- Links a crank at a robot's shoulder to the tail of its upper arm, so that both always turn together.
- Two parallel pivots, 1,280 mm apart. Any error in this length skews the linkage.
- At each pivot: a spherical roller bearing 50 × 90 × 23 on a pin, in the middle of a fork with a 72 mm gap. The fork clears a radius of 70 mm round the pin. The pin's parts, 60 mm across on both sides of the bearing, clamp the inner ring.
- Load 102 kN, pull or push, in an emergency stop.
- Swings through 140° in each fork, all day.
- Dust and splashed water; greased for life.
- 300 pieces a year.

The rod is pushed as well as pulled, so it must not buckle, and its length must be exact. Ductile iron, sand cast, gives bar and eyes in one piece. Both eyes are then bored from the same side in one set-up, which fixes the 1,280 mm.

The bar is about 90 to 98 mm wide and 58 thick, with a channel in each side that leaves a 22 mm web. Its weakest section is about 3,100 mm², so 102 kN gives 33 MPa. It would buckle sideways at roughly 700 kN. A pull loads the eyes more: beside the bearing they have about 2,300 mm², so 44 MPa on average. Even three times that at the edge of the bore stays well below the iron's yield, about 250 MPa.

The eyes are 124 mm across and 62 wide, which leaves 5 mm to the fork on each side and a 17 mm wall round the bearing. Each seat is bored slightly under 90 mm for a press fit, down to a shoulder with an 80 mm opening. The shoulder puts the bearing exactly in the middle, so the load doesn't twist the rod.

Two shaft seals in each eye, running on the pin's 60 mm parts, keep dust and water out of the bearing. On the open side, a 60 × 90 × 10 shaft seal fits in the seat beside the bearing. On the shoulder's side, an opening left as cast would hold no seal. So this opening is cast at 72 mm and bored to 80 mm H8 for a 60 × 80 × 8 seal; that still leaves a shoulder 5 mm wide. It is bored through from the open side, in the same set-up, and its far edge is chamfered to let the seal in.

The part in FreeCAD (millimetres):

```python
"""Parallel rod."""

import math
import FreeCAD as App
import Part
from FreeCAD import Vector

LOWER_ARM = 1280
DRAFT = 1  # degrees, on sand castings
LEAD_IN = 1  # chamfer on shaft ends and bores
Y = Vector(0, 1, 0)
SIDES = (-1, 1)
BEARING_OUTSIDE, BEARING_WIDTH = 90, 23  # 22210


def oblong(u0, u1, v0, v1, radius):
    return [(u0, v0, radius), (u1, v0, radius), (u1, v1, radius), (u0, v1, radius)]


def outline(corners, level, inset=0):
    """The outline with the corners (x, z, radius) at a level along y, drawn in by inset."""
    points = [Vector(x, level, z) for x, z, _ in corners]
    arcs = []
    for k, (point, (*_, radius)) in enumerate(zip(points, corners)):
        come = (point - points[k - 1]).normalize()
        go = (points[(k + 1) % len(points)] - point).normalize()
        turn = math.atan2(come.cross(go).Length, come.dot(go))
        corner = point + (come + go).cross(Y) * (inset / (1 + come.dot(go)))
        radius -= inset
        reach, bulge = radius * math.tan(turn / 2), radius * (1 / math.cos(turn / 2) - 1)
        arcs.append((corner - come * reach, corner + (go - come).normalize() * bulge, corner + go * reach))
    edges = []
    for arc, following in zip(arcs, arcs[1:] + arcs[:1]):
        edges.append(Part.Arc(*arc).toShape())
        edges.append(Part.LineSegment(arc[2], following[0]).toShape())
    return Part.Wire(edges)


def slab(corners, *levels, edge, draft):
    """A cast plate. Levels: its parting and its far face, or a face, the parting and the other face. edge rounds the far faces."""
    parting = levels[len(levels) - 2]
    slope = math.tan(math.radians(draft))
    solid = Part.makeLoft([outline(corners, h, abs(h - parting) * slope) for h in levels], True, True)
    rims = [e for e in solid.Edges if any(abs(e.CenterOfMass.y - h) < 1e-3 for h in levels if h != parting)]
    return solid.makeFillet(edge, rims)


def barrel(z, d, half, edge=3):
    """A boss along y, drafted both ways from the parting."""
    swell = half * math.tan(math.radians(DRAFT))
    left, right = (Part.makeCone(d / 2 + swell, d / 2, half, Vector(0, 0, z), Y * s) for s in SIDES)
    solid = left.fuse(right)
    rims = [e for e in solid.Edges if abs(abs(e.CenterOfMass.y) - half) < 1e-3]
    return solid.makeFillet(edge, rims)


def seat(at, along, d, depth):
    """The room that a bored seat takes, with the chamfer at its mouth."""
    return [
        Part.makeCylinder(d / 2, depth, at, along),
        Part.makeCone(d / 2 + LEAD_IN, d / 2, LEAD_IN, at, along),
    ]


ROD_EYE_D, ROD_HALF = 124, 31
ROD_SEAT_D = BEARING_OUTSIDE - 0.05  # the bore, P7, that an outer ring is pressed into
ROD_SEAL_D = 80  # bored to H8 for a 60 x 80 x 8 shaft seal

bar = slab(
    [
        (-44, 24, 12),
        (44, 24, 12),
        (49, LOWER_ARM / 2, 2000),
        (44, LOWER_ARM - 24, 12),
        (-44, LOWER_ARM - 24, 12),
        (-49, LOWER_ARM / 2, 2000),
    ],
    -29, 0, 29, edge=9, draft=3,
)
bar = bar.fuse([barrel(z, ROD_EYE_D, ROD_HALF) for z in (0, LOWER_ARM)]).removeSplitter()
bar = bar.cut([slab(oblong(-28, 28, 110, LOWER_ARM - 110, 26), s * 30, s * 11, edge=5, draft=20) for s in SIDES])

# Holes for the screws that hold the casting on the machine
cutters = [Part.makeCylinder(8.5 / 2, 30, Vector(0, 17, z), -Y) for z in (150, 200, LOWER_ARM - 200, LOWER_ARM - 150)]
for z in (0, LOWER_ARM):
    cutters += seat(Vector(0, ROD_HALF, z), -Y, ROD_SEAT_D, ROD_HALF + BEARING_WIDTH / 2)
    # Bored through from the bearing's side; the chamfer is at the far face, where the seal goes in
    cutters += seat(Vector(0, -ROD_HALF, z), Y, ROD_SEAL_D, ROD_HALF - BEARING_WIDTH / 2 + 0.5)

result = bar.cut(cutters).removeSplitter()
Part.show(result)
```
